We need the spinning outer part of a drone motor, which links magnets, shaft and propeller. Datum: rotor axis, and the face on which the propeller hub sits; depths run down from it, in mm.
- Magnet ring with its own steel back: 141.94 outside, 131.6 inside, from depth 23 to 51.
- Shaft: a 22.07 mm press seat, with a larger head above the datum face. A spacer of 25 mm diameter bears upward at depth 12.
- The fixed bearing housing, 48 mm across, reaches up to depth 14; the coils reach up to depth 18.
- Hub: four M5 screws at x ±14, y ±11.5. Two M6 screw ends with nuts, 11.5 across, hang to depth 12.1 at x ±42.
- 578 N of lift, 43 N m peak, 2400 rpm.
- Cooling air must get through. Rain.
- 400 a year.

The magnet ring brings its own steel, so the bell needs no magnetic metal and can be light: 6061, turned so that magnet seat and shaft bore run true to each other.

The wall round the magnets is 2 mm thick. Above them the inside steps in by 1.5 mm, and that shoulder sets the ring's height. The outside comes to 146 mm.

The roof is 3 mm thick, with its underside at depth 12, which leaves 2 mm over the bearing housing. A 56 mm boss rises from it to the hub's face. It gives the 22 mm bore and the four M5 threads a length of 12 mm.

Eight 30 mm holes at radius 50 let air through. Two of them lie on the x axis, because the M6 screw ends would otherwise strike the roof.

CAD program (CadQuery, mm):

```python
"""Motor bell. Z points up along the rotor axis, and the hub's face lies at z = 96, so a depth is 96 - z."""

import cadquery as cq

BELL_BORE = 22
BELL_D, BELL_WALL, BELL_Z, BELL_ROOF, BELL_T, BOSS_D, MAGNET_STEP = 146, 2, 42, 84, 3, 56, 73
BELL_VENTS = (50, 30, 8)  # radius, diameter, count
HUB_Z = 96
HUB_SCREW = (14, 11.5)

BELL_OUTSIDE = [
    (BELL_D / 2, BELL_Z), (BELL_D / 2, BELL_ROOF + BELL_T - 2), (BELL_D / 2 - 2, BELL_ROOF + BELL_T), (BOSS_D / 2 + 2, BELL_ROOF + BELL_T),
    (BOSS_D / 2, BELL_ROOF + BELL_T + 2), (BOSS_D / 2, HUB_Z)]
BELL_INSIDE = [
    (BELL_D / 2 - BELL_WALL + 0.5, BELL_Z), (BELL_D / 2 - BELL_WALL, BELL_Z + 0.5), (BELL_D / 2 - BELL_WALL, MAGNET_STEP), (BELL_D / 2 - BELL_WALL - 1.5, MAGNET_STEP),
    (BELL_D / 2 - BELL_WALL - 1.5, BELL_ROOF)]
BELL_SEAT = [(BELL_BORE / 2 + 0.5, HUB_Z), (BELL_BORE / 2, HUB_Z - 0.5), (BELL_BORE / 2, BELL_ROOF)]

vent_radius, vent_d, vent_count = BELL_VENTS
vents = (
    cq.Workplane("XY")
    .polarArray(vent_radius, 0, 360, vent_count)  # two of them clear the ends of the hub's M6 screws
    .circle(vent_d / 2)
    .extrude(HUB_Z)
)
screws = (
    cq.Workplane("XY")
    .rarray(2 * HUB_SCREW[0], 2 * HUB_SCREW[1], 2, 2)
    .circle(5 / 2)
    .extrude(HUB_Z)
)

bell = (
    cq.Workplane("XZ")
    .polyline([*BELL_OUTSIDE, *BELL_SEAT, *BELL_INSIDE[::-1]])
    .close()
    .revolve(360, (0, 0, 0), (0, 1, 0))
    .cut(vents)
    .cut(screws)
)

result = bell
```
